A part that lets fitters build a robot wrist's input shaft on the bench and slide it into the neck as a unit. Positions are measured back from the wrist centre.

Requirements:
- Hold two 6005 bearings (outside Ø47), at 46 to 58 and 70 to 82. They go in from the front, with a spacer between them, and are locked there.
- Hold a 30 × 42 × 7 seal at 84 to 91.
- Let a Ø36 coupling turn inside, from 92 back.
- Fit a Ø56 bore in the wrist housing. Behind it, at 151, lies a Ø77 recess with four M4 threads on Ø66.
- Allow a shim of about 1 mm at that face, to set the gear mesh.
- Carry the peak forces of two mitre gears: 0.85 kN acting at 22, and 1.0 kN at 13 from a second shaft inside the first.
- Supply: 600 a year

The gears overhang both bearings, which so carry more than the gears' own forces: with centres 24 mm apart, the front one sees at worst (0.85 × 54 + 1.0 × 63)/24 = 4.5 kN and the rear one 2.7 kN. Side by side, the front one would see 7.2 kN. The Ø47 bore therefore runs on from 41.5 to 82, with room for the spacer.

C45 steel keeps a thin sleeve stiff: the wall round the bearings is 4.5 mm. A shoulder of Ø39 stops the rear bearing, and a circlip groove in front of the other locks the stack. Behind the shoulder the bore opens to 42 for the seal, then to 44, which clears the coupling by 4 mm all round.

The outside is one ground diameter, 0.02 mm under the housing's bore, so the sleeve slides in and out by hand. A Ø76 flange, 5 mm thick, starts at 152 and leaves the 1 mm for the shim. The part is turned, grooved and drilled, then its seats are ground.

CAD program (FreeCAD, mm):

```python
"""Neck cartridge."""

import math
import FreeCAD as App
import Part
from FreeCAD import Vector

LEAD = 0.5  # lead-in chamfer
SLIP = 0.02
CLEAR = 4.5  # clearance hole for M4

BEARING_BORE = 47  # 6005
BORE_CLIP = (49.5, 1.85)  # DIN 472: the groove's diameter and width
CLIP_LAND = 4.5  # from a bearing to the mouth of its bore

NECK_BEARINGS = (46, 70)
STUB_COLLAR = (82, 92)
NECK_SEAL = 84
CARTRIDGE_D = 56
CARTRIDGE_FLANGE = (152, 157)

start = NECK_BEARINGS[0] - CLIP_LAND
under, top = CARTRIDGE_FLANGE
body_d = CARTRIDGE_D - SLIP
groove_d, groove_width = BORE_CLIP
lip = 0.4  # smaller chamfer on the 1 mm step at the collar

# Turned section: (diameter, height)
section = [
    # outside
    (body_d - 2 * LEAD, start),
    (body_d, start + LEAD),
    (body_d, under),
    (76 - 2 * LEAD, under),
    (76, under + LEAD),
    (76, top - LEAD),
    (76 - 2 * LEAD, top),
    # inside
    (44 + 2 * LEAD, top),
    (44, top - LEAD),
    (44, STUB_COLLAR[1]),
    (42 + 2 * lip, STUB_COLLAR[1]),
    (42, STUB_COLLAR[1] - lip),
    (42, NECK_SEAL),
    (39 + 2 * LEAD, NECK_SEAL),
    (39, NECK_SEAL - LEAD),
    (39, STUB_COLLAR[0] + LEAD),
    (39 + 2 * LEAD, STUB_COLLAR[0]),
    (BEARING_BORE, STUB_COLLAR[0]),
    # the groove of the circlip under the bearing
    (BEARING_BORE, NECK_BEARINGS[0]),
    (groove_d, NECK_BEARINGS[0]),
    (groove_d, NECK_BEARINGS[0] - groove_width),
    (BEARING_BORE, NECK_BEARINGS[0] - groove_width),
    (BEARING_BORE, start + LEAD),
    (BEARING_BORE + 2 * LEAD, start),
]
points = [Vector(d / 2, 0, z) for d, z in section]
profile = Part.Face(Part.makePolygon(points + points[:1]))
piece = profile.revolve(Vector(0, 0, 0), Vector(0, 0, 1), 360)

# screw holes
holes = []
for k in range(4):
    angle = math.radians(45 + 90 * k)
    at = Vector(66 / 2 * math.cos(angle), 66 / 2 * math.sin(angle), under - 1)
    holes.append(Part.makeCylinder(CLEAR / 2, top - under + 2, at))

result = piece.cut(holes)
Part.show(result)
```
